The lowest shelf of a ceiling-hung pod rack has a guard across each end, made of two legs and this top rail. The guard stands on the shelf's end tube, which is 40 mm wide.

- The legs' centrelines are 255 mm apart. They are cut from the section chosen here and form closed corners with the rail.
- The rail's centreline lies 200 mm above the end tube.
- The legs are open inside and vent into the end tube.
- A fitter may lean on the rail with 250 N anywhere, in any direction.
- The rack hangs in a cleanroom at 18 to 28 °C and is wiped with alcohol and water, so no tube end may stay open.
- 400 are needed a year.

Mitred corners close the rail without end caps. Both ends are sawn at 45°, which leaves it 285 mm long on top and 225 mm below, with its centreline ending on those of the legs.

The section is 40 x 30 mm tube with a 3 mm wall. Its 40 mm side matches the end tube, so the guard's faces are flush with it and there is no ledge to wipe round. The material is 6063-T6, which is welded to the legs and powder coated with the whole frame.

Strength does not decide the wall. A 250 N push down at mid-length gives at most 250 x 255 / 4 = 16 N·m. On 3390 mm³ that is 5 MPa. A level push square to the guard is harder on the legs, which have the same section. At the rail's top edge, over one leg, it gives that leg's foot at most 250 x 215 = 54 N·m. On 4070 mm³ that is 13 MPa, still little even for aluminium softened by welding.

The rail has no holes. Its hollow opens into the legs through the mitres, so the air that welding heats can leave by their vents.

The part in FreeCAD (millimetres):

```python
"""Guard top, along y. Its centreline is at z = 0, 200 mm above the end tube."""

import math

import FreeCAD as App
import Part
from FreeCAD import Vector

FRAME_T, EDGE_R = 40, 1           # thickness of an end frame, and the corners of its sections
GUARD_W = 285
GUARD_TUBE = 30
GUARD_WALL = 3
GUARD_Y = (GUARD_W - GUARD_TUBE) / 2
DRAFT = 1


def slope(height, angle=DRAFT):
    return height * math.tan(math.radians(angle))


start = -GUARD_Y
end = GUARD_Y
start_mitre = -45
end_mitre = 45
height = GUARD_TUBE
wall = GUARD_WALL

a, b = slope(height / 2, start_mitre), slope(height / 2, end_mitre)
reach = end - start + height

tube = Part.makeBox(FRAME_T, 2 * reach, height, Vector(-FRAME_T / 2, -reach, -height / 2))
tube = tube.makeFillet(EDGE_R, [e for e in tube.Edges if e.BoundBox.YLength > reach])
tube = tube.cut(Part.makeBox(FRAME_T - 2 * wall, 2 * reach, height - 2 * wall,
                             Vector(-FRAME_T / 2 + wall, -reach, -height / 2 + wall)))

profile = Part.makePolygon([
    Vector(-FRAME_T, start - a, -height / 2),
    Vector(-FRAME_T, end - b, -height / 2),
    Vector(-FRAME_T, end + b, height / 2),
    Vector(-FRAME_T, start + a, height / 2),
    Vector(-FRAME_T, start - a, -height / 2),
])
tube = tube.common(Part.Face(profile).extrude(Vector(2 * FRAME_T, 0, 0)))

result = tube.removeSplitter()
Part.show(result)
```
